On the rear shaft of a small motor, 3.99 mm in diameter, a glass code disc must run true at 600 rpm. The disc is 11 mm across and 0.3 mm thick with a 5 mm bore. Measured from its motor-side face, a fork sensor reaches round the rim: the near jaw fills the space from 0.3 to 1.4 mm on the motor side and comes within 3.6 mm of the axis. A fixed floor lies 6.7 mm toward the motor, fixed lugs stand 5.2 mm from the axis and end 2.2 mm short of the disc, and a circuit board lies 2.6 mm to the other side. Motors differ in length by about as much as the 0.3 mm reading gap, so the disc's height has to be set and locked on each one. The disc is to be shifted true before bonding. We build 20,000 a year.

Free-cutting brass from bar suits a small round part with a fine thread, and bore and disc seat are turned in one chucking.

The hub has a plain 4 mm bore without a shoulder, so it slides along the shaft to a gauge. One M2 set screw locks it. The body is 8 mm across and 4 mm long, which gives the thread 2 mm of wall.

That body is too wide to pass the sensor's jaw, so it ends 2.3 mm below the disc. From there a 6.2 mm neck goes on, with 0.5 mm to the jaw, and its end is the shoulder on which the disc is bonded. The seat above it is 4.94 mm in the disc's 5 mm bore. The 0.06 mm of play is there to shift the disc until its track runs true.

The part in CadQuery (millimetres):

```python
"""Disc hub. z = 0 is its motor-side end, +z points away from the motor, and the disc's motor-side face lies at z = 6.3."""

import cadquery as cq

SHAFT_D = 4
M2 = 2
LEAD_IN = 0.3
EDGE = 0.2
HUB_D = 8
HUB_L = 4
HUB_NECK_D, HUB_NECK_L = 6.2, 2.3
DISC_BORE = 5
HUB_SEAT_D, HUB_SEAT_L = DISC_BORE - 0.06, 0.8  # room to centre the disc

hub = (
    cq.Workplane("XY")
    .circle(HUB_D / 2)
    .extrude(HUB_L)
    .edges("%CIRCLE")
    .chamfer(EDGE)
    .faces(">Z")
    .workplane()
    .circle(HUB_NECK_D / 2)
    .extrude(HUB_NECK_L)
    .faces(">Z")
    .workplane()
    .circle(HUB_SEAT_D / 2)
    .extrude(HUB_SEAT_L)
    .faces(">Z")
    .edges()
    .chamfer(EDGE)
    .faces(">Z")
    .workplane()
    .hole(SHAFT_D)
    .faces("<Z")
    .edges(cq.selectors.RadiusNthSelector(0))
    .chamfer(LEAD_IN)
)

set_screw = cq.Workplane("YZ", origin=(0, 0, HUB_L / 2)).circle(M2 / 2).extrude(HUB_D)

result = hub.cut(set_screw)
```
